- Tubular outer shell of a solenoid actuator. It returns the magnetic flux, takes away the coil's heat and holds the rear parts.
- Datum: the rear face of the mounting flange, on the axis.
- Flange: recess 65 mm across and 1 mm deep. Permanent joint, no air gap.
- M6 bolts on a 57 mm square, heads 10 mm across, stand on the datum face.
- Taped coil 60.4 mm across, on a former with 60.5 mm cheeks, up to 50.2 mm. Resin fills the space round it up to 46 mm, short of the lead hole.
- Steel ring, 64.06 mm across and 4.5 mm thick, pressed in from the rear with its front face at 50.5 mm and a notch 11.5 mm wide at the lead hole. A snap ring for a 65 mm bore, 1.5 mm thick, lies right behind it.
- Cover skirt, 65.08 mm across and 10.3 mm long, pressed in until it meets the snap ring.
- Lead grommet at 51 mm, radial: plug 6.9 mm, head 9 mm, which needs a flat seat.
- The rear seats must run true with a bearing seat in the core.
- 3,000 needed yearly.

Flux and heat both ask for steel without a gap, and the shape is a stepped tube, so it is turned from thick-walled mild steel tube.

The bolt heads reach to 35.3 mm from the axis. An outside of 68 mm clears them by 1.3 mm. The bore is 62 mm, which leaves 0.8 mm for resin round the coil and a 3 mm wall.

Toward the rear the seats grow: 64 mm for the ring, with a 1 mm shoulder at 50.5 mm, then a 66.2 mm groove and a 65 mm bore for the cover. At 68 mm outside, the groove would leave only 0.9 mm of wall. So the outside widens from 42 to 55 mm along the tube into a 72 mm collar, and 2.9 mm remain.

The lead hole is 6.5 mm, with a 10 mm spot face for the grommet's head. A 1 mm spigot enters the flange with 0.06 mm for braze. The seats are bored after brazing, in one clamping with the core's bearing seat.

CAD program (CadQuery, mm):

```python
"""Housing. z = 0 is the flange's back; the spigot below it stands in the flange's recess."""

import cadquery as cq

LEAD_IN = 0.5  # chamfer at the lead hole's mouth
EDGE = 0.3  # broken edge
FLANGE_T = 6
RECESS_D = 65
RECESS_L = 1
BRAZE_GAP = 0.06  # on the diameter
BODY_D, BODY_L, FOOT_R = 68, 42, 1
COLLAR_D, COLLAR_L, HOUSING_L = 72, 12, 67
COVER_SEAT_D = 65
BODY_BORE, RING_SEAT_D = 62, 64
EXIT_D, EXIT_Z = 6.5, 51  # lead hole, on the +x side, in the widening in front of the collar and above the resin
SPOT_D, SPOT_X = 10, 34.5  # flat seat of the grommet's head
LOCK_GROOVE_D = 66.2
LOCK_GROOVE_W = 1.6
RING_T = 4.5
COLLAR_AT = FLANGE_T + HOUSING_L - COLLAR_L
RING_AT = COLLAR_AT - RING_T


def half_section(*points):
    """Half of a turned piece's section, from (diameter, z) corners."""
    return cq.Workplane("XZ").polyline([(d / 2, z) for d, z in points]).close()


def corners(body, *points):
    """The round edges of a turned piece at these (diameter, z)."""
    return body.edges("%CIRCLE").filter(
        lambda e: any(abs(e.radius() - d / 2) < 1e-3 and abs(e.Center().z - z) < 1e-3 for d, z in points)
    )


spigot, ledge, step = RECESS_D - BRAZE_GAP, RING_AT - FLANGE_T, HOUSING_L - COLLAR_L
housing = half_section(
    (BODY_BORE, -RECESS_L), (spigot, -RECESS_L), (spigot, 0), (BODY_D, 0), (BODY_D, BODY_L), (COLLAR_D, step), (COLLAR_D, HOUSING_L),
    (COVER_SEAT_D, HOUSING_L), (COVER_SEAT_D, step + LOCK_GROOVE_W), (LOCK_GROOVE_D, step + LOCK_GROOVE_W), (LOCK_GROOVE_D, step),
    (RING_SEAT_D, step), (RING_SEAT_D, ledge), (BODY_BORE, ledge),
).revolve(360, (0, 0, 0), (0, 1, 0))
housing = corners(housing, (BODY_D, 0)).fillet(FOOT_R)
housing = corners(
    housing, (spigot, -RECESS_L), (COLLAR_D, HOUSING_L), (COVER_SEAT_D, HOUSING_L), (RING_SEAT_D, step)
).chamfer(EDGE)

for across, start in ((SPOT_D, SPOT_X), (EXIT_D, 0)):
    housing = housing.cut(cq.Workplane("YZ", origin=(start, 0, EXIT_Z)).circle(across / 2).extrude(BODY_D))
lead_in = cq.Solid.makeCone(
    EXIT_D / 2 + LEAD_IN, EXIT_D / 2, LEAD_IN, cq.Vector(SPOT_X, 0, EXIT_Z), cq.Vector(-1, 0, 0)
)
housing = housing.cut(cq.Workplane(obj=lead_in))

result = housing
```
